The tuft fan's motor and impeller must come out of the housing in one piece for cleaning. Design the plate that carries them and closes the housing.

- Housing wall: upright, with a 366 mm opening and twelve tapped M6 holes on a 420 mm circle round the fan's axis.
- Motor: 36 kg, 340 long, lying level outside. Its flange has a 110 mm spigot, 4 long, and four tapped M8 holes on a 130 mm circle, at 45°.
- Impeller: 12 kg, 350 across, on the motor's shaft. Its back disc runs 16 mm inside the wall's outer face.

It turns at 2,890 rpm, which is 48 Hz, and collects fly unevenly, so the overhung motor must not rock in resonance near that speed. Yearly need: 150.

Stiffness decides this part, not strength. I make it a flat disc of S235, 12 mm thick and 456 across, laser cut, with its screw holes drilled.

The motor's first rocking mode is estimated at 66 Hz, still to be tested. A plate's frequency goes with thickness to the power 1.5, so at 10 mm it would be 66 × (10/12)^1.5 = 50 Hz, right on the running speed.

The disc laps the 366 opening by 45 all round. Twelve 6.6 mm holes on the 420 circle spread the clamping, 18 from the edge. The 350 impeller passes the opening with 8 to spare.

In the middle a 110.5 bore centres the motor's spigot, and four 9 mm holes take its M8 screws from inside. Their heads, 8 high, stay 8 clear of the impeller's disc.

Motor, impeller and plate come out as 36 + 12 + 15 = 63 kg. That is too much to hold by hand, and a plain disc has nothing that carries it once the twelve screws are out. So I weld a lifting eye of the same 12 mm plate upright on the outer face, above the motor. Its 30 mm hole stands 75 out from the disc, about where the unit balances, so the unit hangs nearly level and a hand can steer the impeller through the opening. The eye is 60 high, 20 clear of the 220 motor and 15 clear of the top screw's head. The lift, 618 N at 75 mm, bends its foot to only 6 N/mm².

The cleaning instructions must call for a hoist, hooked into the eye before the last screws are loosened. The top screw sits behind the hook, so it comes out first and goes back last.

The part in CadQuery (millimetres):

```python
"""Fan hatch."""

import cadquery as cq

CLEAR = {3: 3.4, 5: 5.5, 6: 6.6, 8: 9, 10: 11, 12: 13.5, 16: 17.5, 20: 22, 22: 22.5}  # ISO 273, medium series; 22 is a panel hole
HATCH_R = 210
HATCH_T = 12
HATCH_SCREWS = 12
FAN_MOTOR = (220, 340, 130, 8, 110, 28, 60)
EYE_AT, EYE_D = (HATCH_T + 75, 160), 30  # lifting eye (x, z), over the point where motor, impeller and plate balance

plate = (
    cq.Workplane("YZ")
    .circle(HATCH_R + 18)
    .circle((FAN_MOTOR[4] + 0.5) / 2)
    .polarArray(HATCH_R, 0, 360, HATCH_SCREWS)
    .circle(CLEAR[6] / 2)
    .polarArray(FAN_MOTOR[2] / 2, 45, 360, 4)
    .circle(CLEAR[FAN_MOTOR[3]] / 2)
    .extrude(HATCH_T)
)

# The lifting eye is welded on upright, between the motor and the top screw
x, z = EYE_AT
eye = (
    cq.Workplane("XZ")
    .polyline([(HATCH_T, z - 30), (x + 10, z - 30), (x + 25, z - 15), (x + 25, z + 15), (x + 10, z + 30), (HATCH_T, z + 30)])
    .close()
    .moveTo(x, z)
    .circle(EYE_D / 2)
    .extrude(HATCH_T / 2, both=True)
)

result = plate.union(eye)
```
